- Job: one of two links that join the handle stem of a push spreader to the arms of its frame.
- Datum: the lower arm bolt. Distances run up the handle's line; sideways, they run from the machine's middle plane. All bolts lie on the handle's line and run crosswise.
- Arm: round 25 mm tube, inner face 162.5 mm from the middle plane; M8 bolts at 0 and 72 mm.
- Stem: round 25 mm tube, side face 12.5 mm from the middle plane; M8 bolts at 400 and 530 mm.
- Plug: a ribbed plug for 25 x 2 mm tube closes the link's upper end and reaches 11 mm into it.
- Load: 100 N straight down at the hands, 769 mm (measured level) beyond the arm's upper bolt. The handle's line rises at 39.5 degrees.
- Outdoors, with salt and fertiliser.
- 40,000 a year. One tool must serve both sides.

The brace has to step 125 mm inward and carry bending at both ends. I use 25 x 2 mm S235 tube, bent twice on a 50 mm radius, with a 30 degree run between the bends.

At the foot, the last 103 mm are pressed flat, flush with the tube's outer side, so that the arm's bolts clamp solid metal there and not a hollow tube. Standing on edge, the 4 x 38 mm flat, with its rounded edges, has a section modulus of about 900 mm³, against 770 for the round tube, so flattening costs no strength in this direction. Where the round section starts, 49 mm above the upper arm bolt, 100 N x 731 mm / 770 mm³ gives 95 MPa, against a yield of 235.

The 8.3 mm holes fit closely on M8 shanks, so the handle can't rock. They run crosswise, near the neutral axis. A 4 mm vent lets the tube breathe and drains it. Halfway up the slanted run, it would sit 130 mm up the handle's line from the neck, where the pressed foot opens into the round tube, and the water below it would rust the bare inside. Even just above the neck, it would leave about 4 ml standing there. So I drill it through the neck itself after pressing, 29 mm above the upper arm bolt. It goes through both the upper and the lower edge, so that it drains all but a drop or two on either side of the machine. That leaves a section modulus of about 670 mm³ there, and 100 N x 747 mm / 670 mm³ gives 111 MPa, still well below yield. Turned over, the same piece fits the other side. It is powder coated.

The model, in FreeCAD:

```python
"""Brace.

It runs up along y from its foot at y = 0, which lies 12 mm below the lower arm bolt.
x = 0 is the axis of the tube at the foot, 150 mm from the machine's middle plane; +x points outward.
Names that end in _S run up the handle's line from the wheels' axle, 145 mm below the lower arm bolt.
"""

from math import cos, pi, radians, sin, tan
import FreeCAD as App
import Part
from FreeCAD import Vector

TUBE = 25
BEND_R = 50
TUBE_WALL = 2
ARM_X = 175
HOLE_RUN = 32
VENT = 4
VENT_RISE = 10  # from the end of the pressed flat up to the vent, low in the neck so that no water stands there
FRAME_BOLTS_S = (145, 217)
FRAME_HOLE = 8.3
BRACE_FOOT_S, BRACE_KNEE_S, BRACE_ANGLE = 133, 288, 30
BRACE_FLAT = 103
STEM_BOLTS_S = (545, 675)
BRACE_TOP_S = 695
BRACE_IN = ARM_X - 2 * TUBE


def flat_end(d, wall, length):
    """A tube's end pressed shut, flush to its +x side; the tube is round at z = 0."""
    width, neck = pi * (d - wall) / 2 + wall, 1.2 * d

    def sections(r, thin):
        ring = [Vector(r * cos(radians(a)), r * sin(radians(a)), 0) for a in (-20, 0, 20, 90, 160, 180, 200, 270, 340)]
        a, b, c, e = [
            Vector(d / 2 - wall + x * thin, y * (width / 2 - wall), neck)
            for x, y in ((1, -1), (1, 1), (-1, 1), (-1, -1))
        ]
        tip = width / 2 - wall + thin
        round_end = Part.Wire([Part.Arc(*ring[k:k + 3]).toShape() for k in (0, 2, 4, 6)])
        shut_end = Part.Wire([
            Part.LineSegment(a, b).toShape(),
            Part.Arc(b, Vector(d / 2 - wall, tip, neck), c).toShape(),
            Part.LineSegment(c, e).toShape(),
            Part.Arc(e, Vector(d / 2 - wall, -tip, neck), a).toShape(),
        ])
        return [round_end, shut_end]

    outer = sections(d / 2, wall)
    inner = sections(d / 2 - wall, 0.05)
    flat = Part.Face(outer[1]).extrude(Vector(0, 0, length))
    return Part.makeLoft(outer, True, True).fuse(flat).cut(Part.makeLoft(inner, True, True))


start = BRACE_FLAT + 1.2 * TUBE
knee = BRACE_KNEE_S - BRACE_FOOT_S
elbow = knee + BRACE_IN / tan(radians(BRACE_ANGLE))
top = BRACE_TOP_S - BRACE_FOOT_S

# each bend takes this much off the straight runs beside it
bend = BEND_R * tan(radians(BRACE_ANGLE / 2))
bend_x, bend_y = bend * sin(radians(BRACE_ANGLE)), bend * cos(radians(BRACE_ANGLE))

# from a bend's upright end to the middle of its arc
mid_x = BEND_R * (1 - cos(radians(BRACE_ANGLE / 2)))
mid_y = BEND_R * sin(radians(BRACE_ANGLE / 2))

p1 = Vector(0, start, 0)
p2 = Vector(0, knee - bend, 0)
p3 = Vector(-bend_x, knee + bend_y, 0)
p4 = Vector(-BRACE_IN + bend_x, elbow - bend_y, 0)
p5 = Vector(-BRACE_IN, elbow + bend, 0)
p6 = Vector(-BRACE_IN, top, 0)
path = Part.Wire([
    Part.LineSegment(p1, p2).toShape(),
    Part.Arc(p2, p2 + Vector(-mid_x, mid_y, 0), p3).toShape(),
    Part.LineSegment(p3, p4).toShape(),
    Part.Arc(p4, p5 + Vector(mid_x, -mid_y, 0), p5).toShape(),
    Part.LineSegment(p5, p6).toShape(),
])
outside, bore = [
    path.makePipeShell([Part.Wire([Part.Circle(p1, Vector(0, 1, 0), r).toShape()])], True, False)
    for r in (TUBE / 2, TUBE / 2 - TUBE_WALL)
]
tube = outside.cut(bore)

end = flat_end(TUBE, TUBE_WALL, BRACE_FLAT)
end.Placement = App.Placement(p1, App.Rotation(Vector(1, 0, 0), 90))
tube = tube.fuse(end)

for x, bolts in ((0, FRAME_BOLTS_S), (-BRACE_IN, STEM_BOLTS_S)):
    for s in bolts:
        tube = tube.cut(Part.makeCylinder(
            FRAME_HOLE / 2, HOLE_RUN, Vector(x - HOLE_RUN / 2, s - BRACE_FOOT_S, 0), Vector(1, 0, 0)
        ))

# the vent runs through both edges of the neck, whose middle shifts outward as it flattens
vent_y = BRACE_FLAT + VENT_RISE
vent_x = (TUBE / 2 - TUBE_WALL) * (start - vent_y) / (start - BRACE_FLAT)
vent = Part.makeCylinder(VENT / 2, 2 * TUBE, Vector(vent_x, vent_y, -TUBE))

result = tube.cut(vent)
Part.show(result)
```
